Please design the trim round the obstacle camera in a robot's nose. It closes the opening in the front cover and lets three lenses look out.

Heights are from the floor, depths inward from the nose's foremost point at height 68. The opening is 110 mm wide at height 88, where the chassis rim closes it, and 106 wide at 162, with 12 mm upper corners. A slot, 14.5 mm wide there and 14 at its top, runs on up to 171. The cover round it follows an arc that has a radius of 490 mm in plan at height 68, and leans back 1.5° from there.

The lenses are 12 mm across, at height 132, one in the middle and one 28 mm to each side. They reach forward to a depth of 9.5; the camera's body starts at 13 and stands from height 119 to 145. Two chassis posts, 21 mm either side at a depth of 25, have M4 threads and end at height 90.

It meets dust, wiping and the odd carton. 50,000 a year.

The lenses sit well behind the skin, so the trim is a tray that sinks to them. Its floor lies 9 mm deep and is 3 mm thick, which leaves 1 mm to the camera's body. Three 13 mm holes let the lens barrels in; they end 0.5 mm behind the floor's face, where a carton does not reach them while the tray keeps its place.

Black polycarbonate stands knocks and wiping, and one moulding holds tray, tongue and feet. The walls are 2.5 to 2.7 mm and lean, so the part leaves its mould, and the inner corners are rounded for flow and for cleaning.

The rim follows the cover's arc 0.2 mm below its surface, with a gap of 0.6 mm all round, but for the two lower corners, whose rounding leaves 2.3. The tongue fills the slot above. Two feet run back at the bottom and lie on the posts. Their 4.5 mm slots are open to the rear and let the tray be set in depth before the screws are tightened. A small raised mark stands on the tray's floor.

Only the feet fasten the tray, and alone they are too weak for a knock at its top. About 6 N on the upper edge, 68 mm above the feet, bends them until the floor meets the camera's body, and the lenses then stand 0.3 mm proud of the floor. So the tray leans on the cover, whose designer is asked for two ribs inside, 25 mm either side of the middle and 1.3 mm thick at their tips. They come down to height 148, 3 mm above the camera, and end 0.3 mm behind the tray's back, at a depth of 12.3. From there they run on under the cover's top to its inner edge, 18 mm high, because the 3.5 mm top alone would bend under them.

The tray's back is flat for them up to height 156, and its rounded edge above leads them past when the cover is lowered on. A knock closes the gap there, 65 mm above the feet. At the lenses, 41 mm above the feet, the floor has then gone back 0.3 x 41 / 65 = 0.2 mm, so they still lie 0.3 mm behind its face. The ribs take the rest of the knock, and may give 0.5 mm before the lenses come level with the floor.

The model, in build123d:

```python
"""Front bezel. x runs to the right as seen from outside, y up from the floor and z outward from the nose's foremost point at height 68, so depths are negative z."""

import math
from functools import cache
from build123d import *

FRONT, REAR = 1, -1
DRAFT = 2  # degrees, where a pad is given no other
END_R, HALF_W, CORNER_R = 490, 350, 45  # both ends are arcs about the turning centre
WALL_LEAN, SHOULDER_LEAN, EDGE_R = 1.5, 28, 5
SEAM_Z = 68
NOSE_SEAM_Z = 88
SHOULDER_Z, CROWN_Z, CROWN_FLAT_R, CROWN_FALL = 173, 196, 323, 2.8
PANEL_T = 3
PANEL_GAP = 0.6
PANEL_ROUND, PANEL_CORNER = PANEL_T / 2, 6  # inside radius of a tray, and the least corner of its outline that this runs round
NOSE_FEET, NOSE_FOOT_Z, NOSE_FOOT_IN = (-21, 21), 90, 25
BEZEL, BEZEL_DEPTH = ([(-56, 60), (56, 60), (53, 162), (-53, 162)], [4, 4, 12, 12]), 9
BEZEL_TAB = ([(-7.6, 150), (7.6, 150), (7, 171), (-7, 171)], [0, 0, 2, 2])
BEZEL_PIP = ([(-8, 90), (8, 90), (5, 99), (-5, 99)], [0, 0, 4, 4])
DEPTH_EYES, DEPTH_EYE_Z = (-28, 0, 28), 132


def tan(degrees):
    return math.tan(math.radians(degrees))


def polar(r, degrees, centre=(0, 0)):
    return centre[0] + r * math.cos(math.radians(degrees)), centre[1] + r * math.sin(math.radians(degrees))


def corners(x0, x1, y0, y1):
    return [(x0, y0), (x1, y0), (x1, y1), (x0, y1)]


def sided(points, side):
    return [(side * x, y) for x, y in points]


def outline(points, radii=0, grow=0.0):
    """A polygon with rounded corners as a face, its edge moved outward by grow."""
    p = [Vector(*q) for q in points]
    radii = radii if isinstance(radii, (list, tuple)) else [radii] * len(p)
    if sum(a.cross(b).Z for a, b in zip(p, p[1:] + p[:1])) < 0:
        p, radii = p[::-1], radii[::-1]
    bends = []
    for before, corner, after, r in zip(p[-1:] + p[:-1], p, p[1:] + p[:1], radii):
        a, b = (corner - before).normalized(), (after - corner).normalized()
        turn = math.atan2(a.cross(b).Z, a.dot(b))
        out = Vector(a.Y + b.Y, -a.X - b.X).normalized()
        corner += out * (grow / math.cos(turn / 2))
        r = max(r + math.copysign(1, turn) * grow, 0.3) if r else 0
        leg, bulge = r * abs(math.tan(turn / 2)), math.copysign(r / math.cos(turn / 2) - r, turn)
        bends.append((corner - a * leg, corner - out * bulge, corner + b * leg))
    edges = []
    for bend, following in zip(bends, bends[1:] + bends[:1]):
        if (bend[2] - bend[0]).length > 1e-6:
            edges.append(Edge.make_three_point_arc(*bend))
        if (following[0] - bend[2]).length > 1e-6:
            edges.append(Edge.make_line(bend[2], following[0]))
    return Face(Wire(edges))


def pad(points, radii, root, tip, draft=DRAFT, grow=0.0):
    """A drafted extrusion along z: the outline holds at its tip and widens toward its root."""
    if not draft:
        return Solid.extrude(Pos(0, 0, root) * outline(points, radii, grow), (0, 0, tip - root))
    return Solid.make_loft([(Pos(0, 0, z) * outline(points, radii, grow + abs(z - tip) * tan(draft))).outer_wire() for z in sorted((root, tip))], ruled=True)


def dished(solid, r):
    """Rounds the edges of a solid's lowest face."""
    return solid.fillet(r, solid.edges().group_by(Axis.Z)[0])


def section(profile, radii=0):
    """The half section (radius, z) of a round piece."""
    return Plane.XZ * outline(profile, radii)


def ring(profile, radii=0):
    return Solid.revolve(section(profile, radii), 360, Axis.Z)


def rod(d, a, b):
    way = Vector(b) - Vector(a)
    return Solid.make_cylinder(d / 2, way.length, Plane(a, z_dir=way))


def rods(d, places, z0, z1):
    return [rod(d, (x, y, z0), (x, y, z1)) for x, y in places]


def facing(angle):
    """Where a panel sits on an end's arc: 0 is the middle of the rear, 180 that of the front."""
    return Rot(0, 0, angle) * Pos(0, -END_R, 0) * Rot(90, 0, 0)


def plan(inset, z):
    """The body's outline at height z."""
    centre = (HALF_W - CORNER_R, math.sqrt((END_R - CORNER_R) ** 2 - (HALF_W - CORNER_R) ** 2))
    angle = math.degrees(math.atan2(centre[1], centre[0]))
    right = [polar(CORNER_R - inset, a, centre) for a in (0, angle / 2, angle)]
    half = right + [(0, END_R - inset)] + sided(right[::-1], -1)
    edges = []
    for end in (FRONT, REAR):
        p = [(end * x, end * y, z) for x, y in half]
        edges += [Edge.make_three_point_arc(*p[k:k + 3]) for k in (0, 2, 4)] + [Edge.make_line(p[6], (p[6][0], -p[6][1], z))]
    return Wire(edges)


def wall_inset(z):
    return (min(z, SHOULDER_Z) - SEAM_Z) * tan(WALL_LEAN) + max(z - SHOULDER_Z, 0) * tan(SHOULDER_LEAN)


def crown_z(r):
    return CROWN_Z - max(r - CROWN_FLAT_R, 0) * tan(CROWN_FALL)


def crown(depth):
    return Rot(0, 0, -90) * ring([(0, 0), (520, 0), *[(r, crown_z(r) - depth) for r in (520, CROWN_FLAT_R, 0)]])


@cache
def skin(depth, splay=0.0):
    """All that lies deeper than depth under the covers' smooth outside: wall, shoulder and crown. splay: a further lean of the wall."""
    drop = depth * tan(SHOULDER_LEAN / 2)
    walls = Solid.make_loft([plan(wall_inset(z) + depth - max(SHOULDER_Z - z, 0) * tan(splay), z - drop) for z in (50, SHOULDER_Z, 205)], ruled=True)
    body = (walls & crown(depth)).solid()
    top = [f for f in body.faces() if f.normal_at().Z > 0.9]
    shoulder = [f for f in body.faces() if 0.3 < f.normal_at().Z < 0.6]
    return body.fillet(max(EDGE_R - depth, 1.5), [e for f in shoulder for e in f.edges() if any(e.is_same(k) for t in top for k in t.edges())])


def bezel_tab(grow=0.0, back=-10):
    return pad(*BEZEL_TAB, 6, back, 2, grow + back * tan(2))


@cache
def nose(depth):
    """The skin of an end, in a panel's coordinates."""
    return facing(180).inverse() * skin(depth)


def feet(places, y, screw_in):
    """Slotted feet on a panel's back, which screw down on posts of the base."""
    back = -screw_in - 7
    tabs = [pad(corners(x - 8, x + 8, y + 0.1, y + PANEL_T - 0.1), 0, 0, back, 0.55) & nose(2) for x in places]
    slots = [Plane.XZ.offset(-y - 8) * pad([(x - 2.25, 2.3 - screw_in), (x + 2.25, 2.3 - screw_in), (x + 2.6, back - 1), (x - 2.6, back - 1)], [2.2, 2.2, 0, 0], 0, 12, 0) for x in places]
    return [tab.cut(slot) for tab, slot in zip(tabs, slots)]


def eased(radii):
    return [max(r, PANEL_CORNER) for r in radii]


def mitred(radii):
    return [r if r >= PANEL_CORNER else 0 for r in radii]


BEZEL_FACE = [(x * 0.985 if y < NOSE_SEAM_Z else x, max(y, NOSE_SEAM_Z)) for x, y in BEZEL[0]]


def bezel_recess(grow=0.0):
    return dished(pad(BEZEL_FACE, eased(BEZEL[1]), 4, -BEZEL_DEPTH - grow, 3, grow - PANEL_T - 0.6), PANEL_ROUND + grow)


def bezel_tray(back, radii):
    return pad(BEZEL_FACE, radii, 4, back, 2, back * tan(2) - PANEL_GAP)


back = -BEZEL_DEPTH - PANEL_T  # two ribs, asked of the cover's designer, are to stand 0.3 behind it, at x = -25 and 25 from y = 148 up
with BuildPart() as part:
    add(bezel_tray(2 * back, BEZEL[1]) & nose(0.2))
    add(dished(bezel_tray(back, mitred(BEZEL[1])), PANEL_ROUND + PANEL_T), mode=Mode.INTERSECT)
    add((bezel_tab(-PANEL_GAP) & nose(0.2)).cut(nose(0.2 + PANEL_T)))
    add(feet(NOSE_FEET, NOSE_FOOT_Z, NOSE_FOOT_IN))
    add(bezel_recess(), mode=Mode.SUBTRACT)
    add(pad(*BEZEL_PIP, -BEZEL_DEPTH - 1, 1 - BEZEL_DEPTH, 10))
    add(rods(13, [(x, DEPTH_EYE_Z) for x in DEPTH_EYES], back, -BEZEL_DEPTH), mode=Mode.SUBTRACT)

result = part.part
```
